The front castor of a 3.5 kg floor robot needs its roller, 200,000 a year.

It turns on a fixed 2 mm steel pin, whose axis is 10 mm above the floor. The fork's cheeks stand 13.9 mm apart at their closest. The fork swivels freely, about an axis 10 mm from the pin, so the roller is often dragged round on the spot.

In normal running it carries 6 N at 0.29 m/s. When the nose comes down off a door sill, it may take the robot's whole 34 N for a moment. Floors are wood, tile and short carpet, with grit, hair and some water. It must not mark the floor, and nobody will oil it.

With the pin 10 mm up, the roller is 20 mm across. I make it 13 wide, which leaves about 0.45 to each cheek.

Nylon 6 runs dry on steel and resists grit. The whole 34 N on the bore is 34 / (2 × 13) = 1.3 MPa, so no bush is needed. The bore is 2.2 mm, loose enough to turn when it is dirty.

The tread is crowned, from 17 mm across at the edges to 20 in the middle. It then touches a hard floor in a narrow patch, and scrubs less as the fork swings round. The crown also gives the injection mould its parting line and draft.

A solid roller would sink as it cools. Both sides are therefore cored 5.5 mm deep, which leaves a 2 mm web between a 6 mm hub and the rim.

CAD program (CadQuery, mm):

```python
"""Castor roller. z runs along the pin's axis, and z = 0 is the middle of the roller's width."""

import math

import cadquery as cq

DRAFT = 1  # degrees: on walls to 20 deep
PIN = 2  # the roller turns on an ISO 2338 pin
CASTOR_D = 20
CASTOR_W = 13
SIDES = (1, -1)

r, w = CASTOR_D / 2, CASTOR_W / 2
roller = (
    cq.Workplane("XZ")
    .moveTo(PIN / 2 + 0.1, -w)
    .lineTo(r - 1.5, -w)
    .threePointArc((r, 0), (r - 1.5, w))
    .lineTo(PIN / 2 + 0.1, w)
    .close()
    .revolve(360, (0, 0), (0, 1))
)

# a ring-shaped pocket in each side, its walls leaning in toward the floor
outer, inner = (CASTOR_D - 6) / 2, 6 / 2
lean = (w - 1) * math.tan(math.radians(DRAFT))
for side in SIDES:
    pocket = (
        cq.Workplane("XZ")
        .polyline([
            (inner, side * w),
            (outer, side * w),
            (outer - lean, side),
            (inner + lean, side),
        ])
        .close()
        .revolve(360, (0, 0), (0, 1))
    )
    roller = roller.cut(pocket)

result = roller
```
